Two side plates 28 mm apart carry everything in a robot's track unit. This is the one toward the robot. Datum: the unit's pivot, u along the track, v up; mm.

- Hub on the pivot: spigot 30, 3 long, four M2.5 screws on radius 18 at 45 degrees.
- Pulley axles, diameter 8, at u ±72.5, held by M4 screws from outside. The one at +72.5 must move 5.5 inward to free the belt and 1 outward to tension it.
- Shaft bush, outside 7, at u -24. Fixed gear pin, diameter 4, at u -43.5.
- Four roller axles with 3 mm ends at (±23, ±15.5).
- Two belt guides, 27 long, with tenons 2.5 thick and 1.5 long, from v ±17.1 outward.
- The belt's back runs 25 from the line of axles and must touch the ground first.
- Torque from the hub: 5 N m.
- Ten a year.

At the hub the load is 5 N m. Across its bore and the guides' recesses, a plate 43 high and 3 thick keeps a section modulus of about 490 mm³: some 10 MPa. So strength doesn't set the thickness; the seats do. The axles and guides stand in recesses 1.5 deep, and 3 mm leaves as much behind them.

I mill it from 6061-T6 and anodise it black. In one clamping the mill bores the hub's seat, the bush, pin and roller holes and the recesses, so the gear centres hold.

The driven pulley's axle stands in a round recess. The other recess is a slot from u 67 to 73.5, for freeing the belt. Behind it the screw's slot runs only from 71.5 to 73.5: enough for tensioning, and the screw comes out when the belt is changed.

The outline is 21.5 high each side in the middle and tapers to ends of radius 11.5, so it stays 3.5 mm inside the belt's back.

The part in build123d (millimetres):

```python
"""Rear inner plate."""

import math
from build123d import *

RUN = 0.05
RING = 0.01
TIGHT = 0.02
EDGE = 0.3  # lead-in on turned edges and fitting holes
CLEAR = {2: 2.2, 2.5: 2.9, 3: 3.4, 4: 4.5}
PULLEY_U = 72.5  # pivot to pulley
PLATE_T, PLATE_END_R, PLATE_MID_R, PLATE_MID_U = 3, 11.5, 21.5, 33
AXLE_D = 8
AXLE_SEAT = 1.5
IDLER_SLACK, IDLER_SETTING = 5.5, 1  # with its screws out the idler slides in to free the belt; they clamp it at the belt's tension
ROLLER_U = 23
ROLLER_V = 15.5
ROLLER_END_D = 3
ROLLER_PLACES = [(u, v) for u in (-ROLLER_U, ROLLER_U) for v in (-ROLLER_V, ROLLER_V)]
GUIDE_L = 27
GUIDE_V = 17.1
GUIDE_TENON = (2.5, 1.5)
REAR_GEAR = (0.8, 30)
TRACK_PINION = (1, 17)
TRACK_IDLER = (1, 22)
TURN_PINION, TURN_IDLER, FIXED_GEAR = (0.6, 17), (0.6, 20), (0.6, 50)


def apart(a, b):
    """Centre distance of two gears."""
    return a[0] * (a[1] + b[1]) / 2


def polar(r, angle):
    return r * math.cos(math.radians(angle)), r * math.sin(math.radians(angle))


DRIVE_U = -apart(REAR_GEAR, REAR_GEAR)
TRACK_IDLER_U = DRIVE_U - apart(TRACK_PINION, TRACK_IDLER)
TURN_IDLER_U = apart(FIXED_GEAR, TURN_IDLER)
TURN_U = TURN_IDLER_U + apart(TURN_IDLER, TURN_PINION)
BUSH_D = 7
DOWEL_D = 4
NOSE_BEARING = (8, 14, 4)
HUB_SPIGOT_D = 30
HUB_SCREWS = [polar(18, 45 + 90 * k) for k in range(4)]


def sketch_of(edges):
    face = Face(Wire(edges))
    return Sketch([face if face.normal_at().Z > 0 else -face])


def rounded_edges(corners, closed=True):
    """Lines and arcs along corners (x, y, radius)."""
    points, turns = [Vector(*c[:2]) for c in corners], []
    for k, (p, corner) in enumerate(zip(points, corners)):
        if len(corner) < 3 or not corner[2]:
            turns.append((p, None, p))
            continue
        back, on = (points[k - 1] - p).normalized(), (points[(k + 1) % len(points)] - p).normalized()
        half = math.acos(back.dot(on)) / 2
        reach = corner[2] / math.tan(half)
        turns.append((p + back * reach, p + (back + on).normalized() * (corner[2] / math.sin(half) - corner[2]), p + on * reach))
    edges = []
    for k, (start, middle, end) in enumerate(turns):
        if middle is not None:
            edges.append(Edge.make_three_point_arc(start, middle, end))
        after = turns[(k + 1) % len(turns)][0]
        if (closed or k + 1 < len(turns)) and (after - end).length > 1e-6:
            edges.append(Edge.make_line(end, after))
    return edges


def rounded(corners):
    return sketch_of(rounded_edges(corners))


def wraps(wheels):
    """Where a string drawn anticlockwise round wheels (x, y, r) meets each, and how far it turns there. A wheel outside the loop has a negative r."""
    normals = [math.degrees(math.atan2(b[1] - a[1], b[0] - a[0]) - math.acos((a[2] - b[2]) / math.dist(a[:2], b[:2])))
               for a, b in zip(wheels, wheels[1:] + wheels[:1])]
    return [(normals[k - 1], (normals[k] - normals[k - 1]) % math.copysign(360, r)) for k, (_, _, r) in enumerate(wheels)]


def wrapped(wheels):
    on = lambda wheel, angle: Vector(*wheel[:2]) + Vector(*polar(wheel[2], angle))
    edges = []
    for wheel, after, (start, turn) in zip(wheels, wheels[1:] + wheels[:1], wraps(wheels)):
        edges.append(Edge.make_three_point_arc(on(wheel, start), on(wheel, start + turn / 2), on(wheel, start + turn)))
        edges.append(Edge.make_line(on(wheel, start + turn), on(after, start + turn)))
    return sketch_of(edges)


def stepped(steps, way, edge):
    """Points (r, z) along steps (diameter, length). way: 1 outside, where proud corners are chamfered, -1 in a bore."""
    points, z = [], 0
    for k, (d, length) in enumerate(steps):
        drops = ((d - steps[i][0]) * (way > 0) if 0 <= i < len(steps) else math.inf for i in (k - 1, k + 1))
        first, last = (min(edge, length / 3, drop / 4) if d and drop > 1.01 else drop / 2 if 0 < drop < 0.9 else 0 for drop in drops)
        points += [(d / 2 - way * first, z), (d / 2, z + first), (d / 2, z + length - last), (d / 2 - way * last, z + length)]
        z += length
    return [p for k, p in enumerate(points) if not k or math.dist(p, points[k - 1]) > 1e-6]


def circles(places, d, plane=Plane.XY):
    return Sketch([plane.location * Pos(*p) * Face(Wire.make_circle(d / 2)) for p in places])


def cut(sketch, z, depth):
    """Takes a sketch away from height z upward."""
    extrude(Pos(0, 0, z) * sketch, depth, dir=(0, 0, 1), mode=Mode.SUBTRACT)


def cut_bores(places, d, through):
    """Fitting holes through a plate, with a lead-in at both mouths."""
    with BuildPart(mode=Mode.PRIVATE) as hole:
        revolve(Plane.XZ * rounded([(0, 0), *stepped([(d, through)], -1, EDGE), (0, through)]), Axis.Z)
    with Locations(*places):
        add(hole.part, mode=Mode.SUBTRACT)


def plate_holes(end, outer):
    """Through holes of a side plate as (diameter, places): the bored or reamed ones."""
    holes = [(NOSE_BEARING[1] - RING if outer else HUB_SPIGOT_D, [(0, 0)]), (ROLLER_END_D, ROLLER_PLACES),
             (BUSH_D, [(DRIVE_U, 0)] + [(TURN_U, 0)] * (end == "front"))]
    return holes if outer else holes + [(DOWEL_D - TIGHT, dowel_places(end))]


def dowel_places(end):
    return [(TRACK_IDLER_U, 0)] + [(TURN_IDLER_U, 0)] * (end == "front")


def plate_outline():
    with BuildSketch() as outline:
        add(wrapped([(PLATE_MID_U, 0, PLATE_MID_R), (PULLEY_U, 0, PLATE_END_R)]))
        mirror(about=Plane.YZ)
        Rectangle(2 * PLATE_MID_U, 2 * PLATE_MID_R)
    return outline.sketch


def idler_slot(width, inward):
    with BuildSketch(mode=Mode.PRIVATE) as slot:
        with Locations((PULLEY_U + (IDLER_SETTING - inward) / 2, 0)):
            SlotCenterToCenter(IDLER_SETTING + inward, width)
    return slot.sketch


def cut_axle_seats(z):
    """The driven pulley's axle stands in a round recess and the idler's in a slot; both recesses rise from height z."""
    for d, inward, start, depth in ((AXLE_D + RUN, IDLER_SLACK, z, AXLE_SEAT), (CLEAR[4], IDLER_SETTING, 0, PLATE_T)):
        cut(circles([(-PULLEY_U, 0)], d), start, depth)
        cut(idler_slot(d, inward), start, depth)


def guide_seats():
    """Blind slots for the tenons of the two belt guides."""
    with BuildSketch(mode=Mode.PRIVATE) as seats:
        with Locations(*[(0, way * (GUIDE_V + GUIDE_TENON[0] / 2)) for way in (-1, 1)]):
            SlotCenterToCenter(GUIDE_L, GUIDE_TENON[0] + RUN)
    return seats.sketch


end = "rear"

with BuildPart() as plate:
    extrude(plate_outline(), PLATE_T, dir=(0, 0, 1))
    for d, places in plate_holes(end, outer=False):
        cut_bores(places, d, PLATE_T)
    cut_axle_seats(PLATE_T - AXLE_SEAT)
    cut(guide_seats(), PLATE_T - GUIDE_TENON[1], GUIDE_TENON[1])
    cut(circles(HUB_SCREWS, 2.5), 0, PLATE_T)

result = plate.part
```
